A flat link is needed between a crank and a sliding clevis in a small open-frame engine.

Take the crank pivot as zero. There the link turns on a 3.16 mm sleeve, in a space 1.2 mm wide. The clevis pin is 49 mm away: 2.5 mm across, in a slot 1.5 mm wide that ends 3.5 mm beyond the pin. The clevis slides inside a tube of 12 mm bore, and up to 11.5 mm of the link follows it in. The link swings 8 degrees either way.

Running load is 2.5 N, push and pull, at 1,500 rpm. The real test is handling: pupils can press 20 N sideways on the middle of the link, and it must spring back straight. It gets light oil at both pivots and is in full view. Quantity: 5,000 a year.

The sideways finger decides this part. The crank space allows 1 mm of thickness, with 0.2 mm left for running. At mid-length the link is 4.2 mm wide with a 1.8 mm hole, so 20 N gives 20 × 49 / 4 = 245 Nmm on 2.4 × 1² / 6 = 0.4 mm³, or about 610 MPa. Soft stainless would stay bent. Hard 301 spring strip yields at around 950 MPa and springs back.

At this volume the link is stamped, and its pivot holes are then reamed to 3.2 and 2.55 mm. Both eyes are 6.5 mm across, so the clevis eye reaches 3.25 mm beyond its pin and clears the slot's end. The flanks curve in to the 4.2 mm waist, which suits the tube.

Seven holes run along the middle, 1.8 mm with a 2.4 mm one at each end. The narrowest web beside them is 1.2 mm, wider than the strip is thick, so the punch does not tear it. Tumbling takes off the burrs.

CAD program (FreeCAD, mm):

```python
"""Displacer link."""

from math import atan2, cos, degrees, radians, sin
import FreeCAD as App
import Part
from FreeCAD import Vector

LINK_T, EYE_D, CRANK_HOLE, WRIST_HOLE = 1, 6.5, 3.2, 2.55  # hard strip bears 20 N from the side
DISPLACER_LINK_L, LINK_WAIST, LINK_HOLE_PITCH = 49, 4.2, 5.8
LINK_HOLES = (2.4, 1.8, 1.8, 1.8, 1.8, 1.8, 2.4)


def polar(r, angle):
    return r * cos(radians(angle)), r * sin(radians(angle))


LINK_HOLE_X = [DISPLACER_LINK_L / 2 + (i - (len(LINK_HOLES) - 1) / 2) * LINK_HOLE_PITCH for i in range(len(LINK_HOLES))]


def displacer_link_outline():
    half, eye, waist = DISPLACER_LINK_L / 2, EYE_D / 2, LINK_WAIST / 2
    x, y = polar(eye, 90 - 2 * degrees(atan2(eye - waist, half)))  # where the hollow flank leaves the eye
    points = [
        Vector(x, -y, 0),
        Vector(half, -waist, 0),
        Vector(2 * half - x, -y, 0),
        Vector(2 * half + eye, 0, 0),
        Vector(2 * half - x, y, 0),
        Vector(half, waist, 0),
        Vector(x, y, 0),
        Vector(-eye, 0, 0),
        Vector(x, -y, 0),
    ]
    return Part.Wire([Part.Arc(*points[i:i + 3]).toShape() for i in range(0, 8, 2)])


length = DISPLACER_LINK_L
holes = zip(LINK_HOLE_X, LINK_HOLES)

result = Part.Face(displacer_link_outline()).extrude(Vector(0, 0, LINK_T))
for x, d in ((0, CRANK_HOLE), (length, WRIST_HOLE), *holes):
    result = result.cut(Part.makeCylinder(d / 2, LINK_T, Vector(x, 0, 0)))

Part.show(result)
```
